Needed: 200,000 a year of the piece that shuts a small oil-fed bearing pocket for good. The pocket is in a PA6-GF30 V0 housing, is 16.6 mm across and 3 mm deep, and opens toward the motor's rotor.

At its bottom lies a spring washer 16.4 mm across and 0.15 mm thick, with a rim 1.1 mm wide. The piece clamps that rim, and the rim's exposed face is the datum. Inside the rim, spring fingers bend up to 0.25 mm toward the piece and must move freely. They push back with about 10 N. Along the axis runs a rotating 6 mm spacer, and oil is flung off the shaft just beside the spring; it should stay in the pocket. The rotor's end face turns 4.2 mm from the datum at its nearest. Mounting may be with the shaft level or upright, at -30 to +40 C.

Nothing here needs to come apart, so the piece is welded in ultrasonically. That calls for the housing's own material, PA6-GF30 V0. A band 1 mm high at the outer end is 0.2 mm larger in radius than the pocket; it melts as the piece is driven home. With the spring below it, 0.85 mm of the band lies in the pocket: 3.14 x 16.6 x 0.85 = 44 mm2, so 10 N means 0.2 MPa.

The leading edge is chamfered by 0.3 mm to find the pocket. The body between chamfer and band is 16.4 mm across, 0.1 mm clear all round, and the band 17 mm. At 16.6 mm, the pocket's own size, the body has no play: a pair moulded slightly tight binds before the band arrives, and may stop short of the rim. The ring that bears on the rim is 1 mm thick, and the space inside it is left open for the fingers.

The 3 mm height keeps 1.2 mm from the rotor. The 7.6 mm bore clears the spacer by 0.8 mm all round, and a lip 0.8 mm high stands round it inside, so flung oil collects behind the lip.

The part in OpenSCAD (millimetres):

```openscad
// Retainer. Clamps the spring's rim at z = 0; its lip catches the oil that the shaft flings off. Drawn as moulded, before the weld.

$fn = 96;

RETAINER_D = 16.6;
RETAINER_H = 3;
RETAINER_WALL = 1.1;
RETAINER_BORE = 7.6;
RETAINER_LEAD = 0.3;
OIL_LIP = 0.8;
SHEAR = 0.2;
SHEAR_H = 1;
RETAINER_PLAY = 0.1;  // all round, between the body and the pocket, which is RETAINER_D across

r = RETAINER_D / 2;
bore = RETAINER_BORE / 2;
floor_z = RETAINER_WALL - RETAINER_H;
corner = r - RETAINER_WALL - 0.1;
corner_r = 0.4;

// Fillet between the floor and the leaning inner wall, from the wall down
function corner_arc(steps = 24) =
    let (
        lean = atan2(r - RETAINER_WALL - corner, -floor_z),
        x = corner - corner_r / tan((90 + lean) / 2),
        z = floor_z + corner_r
    )
    [for (i = [0:steps])
        let (a = -lean - (90 - lean) * i / steps)
        [x + corner_r * cos(a), z + corner_r * sin(a)]];

rotate_extrude()
    polygon(concat(
        [
            [bore, -RETAINER_H],
            [r + SHEAR, -RETAINER_H],
            [r + SHEAR, SHEAR_H - RETAINER_H],
            [r - RETAINER_PLAY, SHEAR_H + SHEAR + RETAINER_PLAY - RETAINER_H],
            [r - RETAINER_PLAY, -RETAINER_LEAD],
            [r - RETAINER_PLAY - RETAINER_LEAD, 0],
            [r - RETAINER_WALL, 0],
        ],
        corner_arc(),
        [
            [bore + RETAINER_WALL + OIL_LIP, floor_z],
            [bore + RETAINER_WALL, floor_z + OIL_LIP],
            [bore + 0.2, floor_z + OIL_LIP],
        ]
    ));
```
